Background: under the nose of a small three-wheeler, an upright steering shaft passes on the steering motion to the front wheels. This part holds the shaft's two bearings in the frame.

Heights are from the underside of the frame's beam, a 60 mm square tube with 3 mm walls, which the part passes through and is welded to.

- Bearings: sealed headset type, 41 mm outside, 7 mm high, with 45° seats. Their inner rings stand 2 mm proud.
- Shaft: 28.56 mm.
- An arm on the shaft has its top at −6 mm, and a lever its underside at +92 mm. Each bears on an inner ring.
- Side loads: 650 N at −28 mm and 400 N at +130 mm.
- Outdoor use. Two needed a year.

The two inner rings must end at −6 and +92 mm and stand 2 mm proud, so the tube runs from −4 to +90 mm: 94 mm long.

I use 6061-T6, which welds to an aluminium beam, 46 mm outside with a 5 mm wall. It passes between the beam's side walls, 54 mm apart, with 4 mm on each side. The 36 mm bore clears the shaft by 3.7 mm all round. Round each 41 mm seat 2.5 mm of wall remains.

Each seat is 4 mm of straight bore followed by a 45° cone down to the bore, so the bearing centres itself when the shaft is drawn tight. A 0.5 mm chamfer leads it in.

Welding would pull finished seats out of round and out of line. The tube is therefore faced and only roughed on the lathe; a piloted cutter brings both seats to size after welding.

The part in build123d (millimetres):

```python
"""Centre shell. z = 0 is its lower end, 4 mm below the beam's underside; SPINE_Z, ROD_Z and the heights worked out from them are over the ground."""

from functools import cache
from build123d import *

HEADSET_D = 41
HEADSET_T = 7
HEAD_D = 46
HEAD_WALL = 5
HEADSET_CONE = 2.5  # the bearing lies on a 45 degree seat
ARM_T = 14
ROD_Z = 250
BALL_LIFT = 24
SPINE = 60
SPINE_Z = 150
ADD = Mode.ADD
SPINE_LOW = SPINE_Z - SPINE / 2
HEAD_LOW, RACE_PROUD, CENTRE_LEVER_Z = SPINE_LOW - 4, 2, ROD_Z - BALL_LIFT - ARM_T
SHELL_TOP = CENTRE_LEVER_Z - RACE_PROUD


def outline(corners, plane):
    """A face through corners (x, y) or (x, y, radius)."""
    with BuildSketch(plane) as sketch:
        Polygon(*[c[:2] for c in corners])
        for x, y, r in (c for c in corners if len(c) > 2 and c[2]):
            fillet(sketch.vertices().sort_by_distance((x, y, 0))[0], r)
    return sketch.sketch


def turned(profile, mode=ADD):
    """Revolves corners (radius, z) about z."""
    revolve(outline(profile, Plane.XZ), Axis.Z, mode=mode)


def head_tube(length):
    with BuildPart() as part:
        seat, bore = HEADSET_D / 2, HEAD_D / 2 - HEAD_WALL
        end = [(bore, HEADSET_T), (seat, HEADSET_T - HEADSET_CONE), (seat, 0.5), (seat + 0.5, 0), (HEAD_D / 2, 0)]
        turned(end + [(r, length - z) for r, z in end[::-1]])
    return part.part


@cache
def make_centre_shell():
    return head_tube(SHELL_TOP - HEAD_LOW)


result = make_centre_shell()
```
